In a hollow tilt drive, a motor's magnet ring has to turn the input of a strain wave reducer. Take the reducer's input face as zero and measure toward the motor. The input has a 54 mm flange, 6.6 mm thick, a 36 mm bore and six tapped M4 holes on a 45 mm circle. The magnet ring has a 51 mm bore and sits from 4.5 to 31.5 mm. A brake hub with the same bore and screw circle starts at 49.5 mm, and long screws clamp it through to the reducer.

The stator round the magnets has a 63 mm bore, and the brake body a 56 mm one. Cables in a 31.75 mm liner pass through the middle and do not spin with the motor. The motor gives 2.4 N·m, the brake holds 4 N·m, and the speed is about 800 rpm. We need 48 a year.

Torque is small here: 4 N·m on six screws at 22.5 mm radius is about 30 N each. What matters is that the magnets run true inside the stator, so I turn the sleeve from 6061.

A 3 mm deep recess of 54.02 mm fits over the reducer's flange and centres the sleeve. The magnet seat is 50.97 mm, which leaves 0.03 mm for adhesive. A 60 mm collar stops the ring at 4.5 mm and still passes inside the 63 mm stator.

The 36 mm bore continues that of the reducer and brake and clears the cable liner by about 2 mm a side. Six 4.3 mm holes run the full 49.5 mm from brake to reducer, so one set of screws clamps the whole stack. They leave only 0.8 mm of metal under the magnet seat. That is the thin spot, and the drill must not wander.

The part in OpenSCAD (millimetres):

```openscad
// Rotor sleeve. The reducer's input face lies at z = 115.5, and z falls toward the motor: the brake hub starts at z = 66.

$fn = 96;
eps = 0.01;

REDUCER_SEAT = 155;
RED_BORE = 36;
RED_IN = -39.5;
RED_IN_D = 54;
RED_IN_PCD = 45;
TILT_STACK = 86;
TILT_STACK_LENGTH = 23;
TILT_ROTOR_BORE = 51;
SLEEVE_END = 66;

INPUT_FACE = REDUCER_SEAT + RED_IN;
ROTOR_TOP = TILT_STACK + TILT_STACK_LENGTH + 2;
SLEEVE_R = TILT_ROTOR_BORE / 2 - 0.015;
SLEEVE_OUTLINE = [
    [RED_BORE / 2, SLEEVE_END],
    [SLEEVE_R - 0.4, SLEEVE_END],
    [SLEEVE_R, SLEEVE_END + 0.4],
    [SLEEVE_R, ROTOR_TOP],
    [30, ROTOR_TOP],
    [30, INPUT_FACE + 3],
    [RED_IN_D / 2 + 0.4, INPUT_FACE + 3],
    [RED_IN_D / 2 + 0.01, INPUT_FACE + 2.6],
    [RED_IN_D / 2 + 0.01, INPUT_FACE],
    [RED_BORE / 2, INPUT_FACE]
];

// Round bars along z, to cut holes with.
module bores(pcd, count, d, z0, z1) {
    for (k = [0 : count - 1])
        rotate([0, 0, 360 * k / count])
            translate([pcd / 2, 0, z0 - eps])
                cylinder(d = d, h = z1 - z0 + 2 * eps);
}

module sleeve() {
    difference() {
        rotate_extrude() polygon(SLEEVE_OUTLINE);
        bores(RED_IN_PCD, 6, 4.3, SLEEVE_END, INPUT_FACE);
    }
}

sleeve();
```
